One moving piece must drive three gripper jaws together, both ways: 14.5 mm along the axis gives each jaw 13 mm radially. We build 400 a year.

Datum: the piece's rear end, z = 0, in its forward position with the jaws open. A piston disc seats there in a 22 mm recess and is held by an M8 x 20 screw, which enters the piece by 14 mm. A 22 mm sealed bore from z = 3.5 to 17.5 is the only guide.

The jaws stand at 120°. Each has a slot slanted 41.9° from the axis, its outer face passing 19 mm from the axis at z = 48. The slot is 15.4 mm wide and 4.6 mm deep, behind two claws 5 mm thick with an 8.4 mm gap.

A cover lies at z = 48.5. Moving back, the piece sinks into a pocket with 19 mm arms, 32 mm long, and a 25 mm bore at their centre; the pocket's floor is then 32 mm from the piece's rear end. The pull reaches 5.5 kN. Jaws may tilt slightly. Lubrication is grease.

Sliding under load on three slants calls for a hard skin over a tough core: 16MnCr5, case hardened to 60 HRC. It is turned from bar, the hooks are milled on an angle plate, and stem and hooks are ground after hardening.

The stem is 21.93 mm, with a tapered lead for the seal. The head runs from z = 32.5 to 48, which leaves 0.5 mm to the pocket's floor and to the cover. Its three arms are 15 mm wide.

Each arm has a ramp that pushes the jaw out and a hook 4.5 mm thick, on an 8 mm web, that pulls it in. Each hook carries 5,500 / 3 / sin 41.9° = 2,750 N. The hook's roots are square from the disc cutter, so their fatigue life needs a test. The last 6 mm of each hook's tip is ground back 0.1 mm, so that a tilted jaw doesn't load the thinnest part.

CAD program (FreeCAD, mm):

```python
"""Wedge piston."""

from math import atan, cos, degrees, radians, sin, sqrt, tan
import FreeCAD as App
import Part
from FreeCAD import Vector

JAW_STROKE, PISTON_STROKE = 13, 14.5
RAMP = degrees(atan(JAW_STROKE / PISTON_STROKE))  # the hooks' slant from the axis
G18 = 9.73
TAP_DRILL = {3: 2.5, 4: 3.3, 5: 4.2, 8: 6.8, G18: 8.8}
CARBIDE_POINT = 140
EDGE = 0.5  # how much wider a thread's mouth is than the thread, and the overrun of the relief cuts
SEAL_LEAD_ANGLE = 20  # of a chamfer that a seal passes
STEM_BORE_D = 22
PISTON_SCREW = 8
STEM_D, STEM_L, HEAD_H, HEAD_D, HEAD_BLEND = STEM_BORE_D - 0.07, 32.5, 15.5, 57, 18  # the bore's coat takes 0.03 of the stem's play
STEM_THREAD_L, STEM_DRILL_L, STEM_LEAD = 16, 20, 1
RAMP_TOP_R = 19  # where the ramps meet the head's top
ARM_ANGLES = (0, 120, 240)
HOOK_W, HOOK_T, WEB_W, CLAW_T = 15, 4.5, 8, 5  # the hooks' roots are square, as a disc cutter leaves them
HOOK_PLAY, HOOK_SIDE_PLAY = 0.05, 0.2  # on each face
GROOVE_W = HOOK_PLAY + CLAW_T + HOOK_SIDE_PLAY
TIP_RELIEF_L = 6  # the thin tips of hooks and claws are ground back, and stay free when a jaw tilts in its guide
HOOK_RELIEF_DEPTH = 0.1
SEAL_SLOPE = tan(radians(SEAL_LEAD_ANGLE))


def ramp_plane(top):
    """Square to a hook's slant: x across the hook, y into the wedge from its ramp."""
    s, c = sin(radians(RAMP)), cos(radians(RAMP))
    return App.Placement(
        Vector(RAMP_TOP_R, 0, top),
        App.Rotation(Vector(0, 1, 0), Vector(-c, 0, -s), Vector(-s, 0, c), "ZXY"),
    )


def relief_plane(top, depth, tip):
    """Where the relief of a tip begins, `depth` under the ramp; the tip lies `tip` up the slant, and z runs toward it."""
    return ramp_plane(top) * App.Placement(Vector(0, depth, tip - TIP_RELIEF_L), App.Rotation())


HOOK_RELIEF = relief_plane(STEM_L + HEAD_H, HOOK_T - HOOK_RELIEF_DEPTH, HOOK_T * tan(radians(RAMP)))


def point_length(d, point):
    return d / 2 * tan(radians(90 - point / 2))


def turn(angle):
    return App.Placement(Vector(0, 0, 0), App.Rotation(Vector(0, 0, 1), angle))


stem, top = STEM_D / 2, STEM_L + HEAD_H

# Head: three arms
half = HOOK_W / 2
arm_end = sqrt((HEAD_D / 2) ** 2 - half**2)
blend_end = (half + HEAD_BLEND) / tan(radians(60))
blend_r = (half + HEAD_BLEND) / sin(radians(60)) - HEAD_BLEND
edges = []
for angle in ARM_ANGLES:
    arm = turn(angle)
    a = arm.multVec(Vector(blend_end, -half, STEM_L))
    b = arm.multVec(Vector(arm_end, -half, STEM_L))
    tip = arm.multVec(Vector(HEAD_D / 2, 0, STEM_L))
    c = arm.multVec(Vector(arm_end, half, STEM_L))
    d = arm.multVec(Vector(blend_end, half, STEM_L))
    middle = turn(angle + 60).multVec(Vector(blend_r, 0, STEM_L))
    following = turn(angle + 120).multVec(Vector(blend_end, -half, STEM_L))
    edges += [
        Part.LineSegment(a, b).toShape(),
        Part.Arc(b, tip, c).toShape(),
        Part.LineSegment(c, d).toShape(),
        Part.Arc(d, middle, following).toShape(),
    ]
wedge = Part.Face(Part.Wire(edges)).extrude(Vector(0, 0, HEAD_H))

# On each arm a ramp that opens the jaw, and two grooves whose hooks shut it
side_w = HOOK_W - WEB_W / 2
ramp_cuts = [
    Part.makeBox(2 * HOOK_W, HEAD_H, HEAD_D, Vector(-HOOK_W, -HEAD_H, -HEAD_D / 2)),
    Part.makeBox(side_w, GROOVE_W, HEAD_D, Vector(-HOOK_W, HOOK_T, -HEAD_D / 2)),
    Part.makeBox(side_w, GROOVE_W, HEAD_D, Vector(WEB_W / 2, HOOK_T, -HEAD_D / 2)),
]
for angle in ARM_ANGLES:
    matrix = (turn(angle) * ramp_plane(top)).toMatrix()
    for box in ramp_cuts:
        wedge = wedge.cut(box.transformed(matrix))

# Relief of the hooks' tips
relief_cuts = [
    Part.makeBox(side_w, EDGE, TIP_RELIEF_L + EDGE, Vector(-HOOK_W, 0, 0)),
    Part.makeBox(side_w, EDGE, TIP_RELIEF_L + EDGE, Vector(WEB_W / 2, 0, 0)),
]
for angle in ARM_ANGLES:
    matrix = (turn(angle) * HOOK_RELIEF).toMatrix()
    for box in relief_cuts:
        wedge = wedge.cut(box.transformed(matrix))

# Stem
lead = Part.makeCone(stem - STEM_LEAD * SEAL_SLOPE, stem, STEM_LEAD)
shank = Part.makeCylinder(stem, STEM_L - STEM_LEAD, Vector(0, 0, STEM_LEAD))
wedge = wedge.fuse(shank).fuse(lead).removeSplitter()

thread_r, drill_r = PISTON_SCREW / 2, TAP_DRILL[PISTON_SCREW] / 2
mouth = Part.makeCone(thread_r + EDGE / 2, thread_r, EDGE / 2)
thread = Part.makeCylinder(thread_r, STEM_THREAD_L - EDGE / 2, Vector(0, 0, EDGE / 2))
drill = Part.makeCylinder(drill_r, STEM_DRILL_L - STEM_THREAD_L, Vector(0, 0, STEM_THREAD_L))
point = Part.makeCone(drill_r, 0, point_length(2 * drill_r, CARBIDE_POINT), Vector(0, 0, STEM_DRILL_L))
wedge = wedge.cut(mouth.multiFuse([thread, drill, point]))

result = wedge.removeSplitter()
Part.show(result)
```
